- A crossbar in front of the upper thigh. Two electrically heated cords hang from it and return their current there.
- Datum: the bar's middle.
- It is glued into two metal ears, 3 mm thick, with inner faces at ±24 mm and 16.2 mm holes.
- Two terminal collars of ABS, 14 mm long, are centred at ±60 mm. Their bore is 16.4 mm with a flat 7.1 mm from the axis, and they slide on from the ends. Each holds its cord with a live M3 screw, in a hole that is open to the bar; the screw's tip ends 8.75 mm from the axis.
- A 5 mm long trim collar with a 16.2 mm bore sits round each end.
- Each cord pulls with 36 N at most, 14.5 mm off the axis and square to the bar.
- The cords run at 90 °C and 12 V, and the ears are part of a bare-metal structure under paint.
- 20 a year.

The plastic collars keep the returns off the bar, but each live screw ends only 1.75 mm above the bar's flat. On a metal tube, a screw 2 mm too long would join its return to the frame, so the bar itself has to insulate too. Phenolic tube does that and stays stiff next to terminals on 90 °C cords.

I saw it from 16 mm tube with a 2 mm wall. From an ear's outer face to a cord is 33 mm, so the bending moment is 36 × 33 = 1.2 N m at the most loaded section, and the stress about 4 MPa.

Each cord also twists its collar with 36 × 14.5 = 0.52 N m. Glue alone shouldn't hold that beside a hot terminal, so a flat is milled 7 mm from the axis, which leaves 1 mm of wall. The flats run from ±53 mm out to the ends: the collars slide on, and stop against the shoulder at the right place. The bar is 160 mm long, which leaves room beyond the terminals for the end collars.

In the ears, only glue keeps the bar from turning. Both cords together twist it with 1.04 N m, which puts 0.43 MPa of shear on two glued rings 16 mm across and 3 mm wide. Epoxy between roughened phenolic and roughened metal holds several MPa, and the ears stand 26 mm from the warm collars, so glue is enough there, as long as the ears' holes and the bar inside them are kept free of paint.

The part in FreeCAD (millimetres):

```python
"""Top bar."""

import FreeCAD as App
import Part
from FreeCAD import Vector

BAR_D = 16
BAR_WALL = 2
TOP_BAR_L = 160
BAR_FLAT = 7
BUNDLE_X = 60
TERMINAL_L = 14

SIDES = (1, -1)


def make_bar(length, terminals):
    """An insulating tube along x, about its middle. Flats toward +z run from the terminal collars' shoulders to the ends."""
    start = Vector(-length / 2, 0, 0)
    along = Vector(1, 0, 0)
    bar = Part.makeCylinder(BAR_D / 2, length, start, along)
    bar = bar.cut(Part.makeCylinder(BAR_D / 2 - BAR_WALL, length, start, along))
    for side in SIDES:
        middle = side * (terminals - TERMINAL_L / 2 + length / 2)
        corner = Vector(middle - length / 2, -BAR_D / 2, BAR_FLAT)
        bar = bar.cut(Part.makeBox(length, BAR_D, BAR_D, corner))
    return bar


result = make_bar(TOP_BAR_L, BUNDLE_X)
Part.show(result)
```
